- Keeps three electrical contacts apart and in position inside a metal socket, into which a measuring pickup is plugged by hand.
- Datum: centre of the front face, with "up" away from the work.
- Socket: 6 mm bore. The front face lies flush with a step in it.
- Contacts: gold-plated receptacles, 1.6 mm diameter and 7 long, flush in front. They sit 1.6 mm left, right and below the axis. Their wires are soldered on beforehand, behind.
- An M1.6 screw comes down through the socket's wall, 3 mm behind the front face. Its tip stops 2 mm above the axis.
- The contacts must line up with the pickup's pins in angle as well as in place.
- Plugging pushes and pulls with about 5 N.
- Signals of microvolts, in air with oil and dust, 0 to 40 °C.
- 2,000 a year.

The contacts must be insulated from a metal socket and hold their pitch in oily air. PEEK insulates, takes up very little water or oil, and cuts cleanly, so the piece is turned from rod and drilled in a jig.

It is 5.95 mm across and 5 long. That leaves 0.025 mm all round for adhesive in the 6 mm bore. The 5 N of plugging spreads over about 3.14 x 5.95 x 4.4 = 82 mm², only 0.06 MPa.

Three 1.65 mm holes take the contacts, again with room for adhesive. Between the end chamfers, the thinnest walls are 2.975 - 1.6 - 0.825 = 0.55 mm to the outside and 0.6 mm between neighbouring holes.

The fourth side, above the axis, is free for the screw. A 1.65 mm cross hole lets it in and so sets the contacts upright. The hole ends 1.4 mm above the axis, 0.6 beyond the screw's tip, and stays clear of the contact holes. The end edges are chamfered 0.3 mm.

The part in build123d (millimetres):

```python
"""Socket insulator. The origin is the centre of the front face; z runs rearward and y is up."""

from build123d import *

HANGER_Y = 28.5
HANGER_Z = 19
HANGER_L = 12
PICKUP_Y = 78.5
PICKUP_Z = 5
BARREL_L = 31
FLANGE_T = 1
HOLDER_Y = PICKUP_Y - FLANGE_T - BARREL_L
SOCKET_DEPTH = 15
WIRE_BORE = 6
INSULATOR_L, CONTACTS = 5, [(-1.6, 0), (0, -1.6), (1.6, 0)]
HANGER_FLOOR = (0, HANGER_Z - HANGER_L - PICKUP_Z - 0.6, HOLDER_Y - SOCKET_DEPTH - HANGER_Y)
CONTACT_D = 1.6
BOND = 0.05
EDGE = 0.3
STAND = (Align.CENTER, Align.CENTER, Align.MIN)


def round_bar(d, z0, z1, mode=Mode.ADD):
    with Locations((0, 0, z0)):
        Cylinder(d / 2, z1 - z0, align=STAND, mode=mode)


def holes(d, depth, places, way=(0, 0, -1)):
    with Locations(*[Plane(place, z_dir=way) for place in places]):
        Cylinder(d / 2, depth, align=STAND, mode=Mode.SUBTRACT)


def pin(d, length, edge=EDGE):
    with BuildPart() as piece:
        round_bar(d, 0, length)
        chamfer(piece.edges().filter_by(GeomType.CIRCLE), edge)
    return piece.part


seat = WIRE_BORE
hole = CONTACT_D + BOND
peg = 1.6
floor = HANGER_FLOOR

with BuildPart() as piece:
    add(pin(seat - BOND, INSULATOR_L))
    holes(hole, INSULATOR_L, [(x, y, INSULATOR_L) for x, y in CONTACTS])
    holes(peg + BOND, seat, [floor], (0, 1, 0))

result = piece.part
```
